Background: under each rear pair of rotors of a spraying drone hangs a hollow lance that carries a spinning atomizer and hides its hose and lead. This part is the removable side; a fixed body closes the other.

- Datum: the seam is z = 0, y points up, and the axis of the metal neck above is x = 0. This part lies on z > 0.
- Neck: 17 mm across from y = 0 to -15, then a 19.5 mm bead to -18. It has a 13 mm bore and a 5 mm cross hole at y = -7.5.
- Atomizer: its axis is at x = -64. A fin up to 3.9 mm thick enters the seam between x = -40 and -28, below y = -117.
- Four 2.9 x 22 tapping screws enter from this side at (±13, -10.5), (-33, -122) and (-33, -144); the last two pass through the fin.
- An 8 mm hose comes down the neck and leaves at (-8, -102) toward +x, a 4 mm lead at (-34, -93) toward -x.
- The atomizer weighs 0.4 kg; landings reach 3 g.
- 40,000 a year, in constant spray.

Twelve newtons at landing is little, but the lance must neither turn on its neck nor slip off. I mould a shell in glass-filled nylon, 12 mm deep with 2 mm walls, cranked from the neck to the fin.

Two ribs across the top are cut out to the neck's 17 mm and grip it. The lower one sits just above the bead, so the bead can't pull through. A 4.95 mm peg enters the cross hole and stops the lance from turning. It ends 6.6 mm from the axis, just outside the 13 mm bore, and leaves the hose's passage free.

The openings for the neck, the fin, the hose and the lead lie in the seam. They need no slides, and the hose can be laid in before the cover goes on. The screws pass through 3.4 mm holes in 7 mm bosses. The edge stays 0.3 mm short of the seam plane, so that the screws squeeze neck and fin first. Outer edges are rounded, and the walls have 2° of draft.

The part in CadQuery (millimetres):

```python
"""Lance cover."""

import cadquery as cq

SHUT_OFF = 3.5
SPINDLE_BORE = 13
LANCE_T = 12
LANCE_WALL = 2
LANCE = [(18, 0), (-18, 0), (-18, -16), (-14, -26), (-14, -50), (-40, -104), (-40, -152), (-27, -152), (-21, -128), (14, -57), (14, -26), (18, -16)]
LANCE_SCREWS = [(-13, -10.5), (13, -10.5), (-33, -122), (-33, -144)]


def outline(corners, r):
    return cq.Sketch().polygon([*corners, corners[0]]).vertices().fillet(r)


COUPLING_NECK = 17
COUPLING_GRIP = 15
LANCE_PEG = (5, -7.5)
LANCE_ROOM = [(16, -2.3), (-16, -2.3), (-16, -15.6), (-12, -25.6), (-12, -50.5), (-38, -104.5), (-38, -150), (-28.6, -150), (-22.9, -127.3), (12, -56.5), (12, -25.6), (16, -15.6)]
LANCE_FIN, LANCE_HOSE, LANCE_GAP = 3.9, (-8, -102), 0.3


def lance_ports():
    """Openings in the seam: the coupling's neck, the atomizer's fin, its lead and its hose."""
    neck = cq.Workplane("XZ", origin=(0, 2, 0)).circle(COUPLING_NECK / 2).extrude(COUPLING_GRIP + 3)
    fin = cq.Workplane("XY").box(16, 38, LANCE_FIN, centered=(False, False, True)).translate((-44, -154, 0))
    lead = (
        cq.Workplane(cq.Plane(origin=(-34, -93, 0), xDir=(0, 0, 1), normal=(-1, -0.4, 0)))
        .circle(7 / 2)
        .extrude(10, both=True)
    )
    hose = (
        cq.Workplane("XY")
        .rect(12.6, 26.6)
        .extrude(5, both=True, taper=SHUT_OFF)
        .rotate((0, 0, 0), (0, 0, 1), -26)
        .translate((*LANCE_HOSE, 0))
    )
    return [neck, fin, lead, hose]


half = cq.Workplane("XY").placeSketch(outline(LANCE, 6)).extrude(LANCE_T, taper=2)
half = half.faces(">Z").edges().fillet(5)

room = cq.Workplane("XY").placeSketch(outline(LANCE_ROOM, 4)).extrude(LANCE_T - LANCE_WALL, taper=2)
room = room.faces(">Z").edges().fillet(3)
# ribs that grip the coupling
ribs = (
    cq.Workplane("XY", origin=(0, 0, LANCE_T))
    .pushPoints([(0, LANCE_PEG[1]), (0, 1.2 - COUPLING_GRIP)])
    .rect(40, 2)
    .extrude(-LANCE_T, taper=1)
)
half = half.cut(room.cut(ribs))

for height in (3 - LANCE_T, 3.3):
    bosses = (
        cq.Workplane("XY", origin=(0, 0, LANCE_T - 3))
        .pushPoints(LANCE_SCREWS)
        .circle(7 / 2)
        .extrude(height, taper=1)
    )
    half = half.union(bosses)
half = half.cut(
    cq.Workplane("XY", origin=(0, 0, -1))
    .pushPoints(LANCE_SCREWS)
    .circle(3.4 / 2)
    .extrude(LANCE_T + 2, taper=0.6)
)

for port in lance_ports():
    half = half.cut(port)

peg = (
    cq.Workplane("XY", origin=(0, LANCE_PEG[1], LANCE_T - 1))
    .circle((LANCE_PEG[0] - 0.05) / 2)
    .extrude(SPINDLE_BORE / 2 + 0.1 - (LANCE_T - 1), taper=0.6)
)
half = half.union(peg)
half = half.cut(cq.Workplane("XY").box(400, 400, 2 * LANCE_GAP))

result = half
```
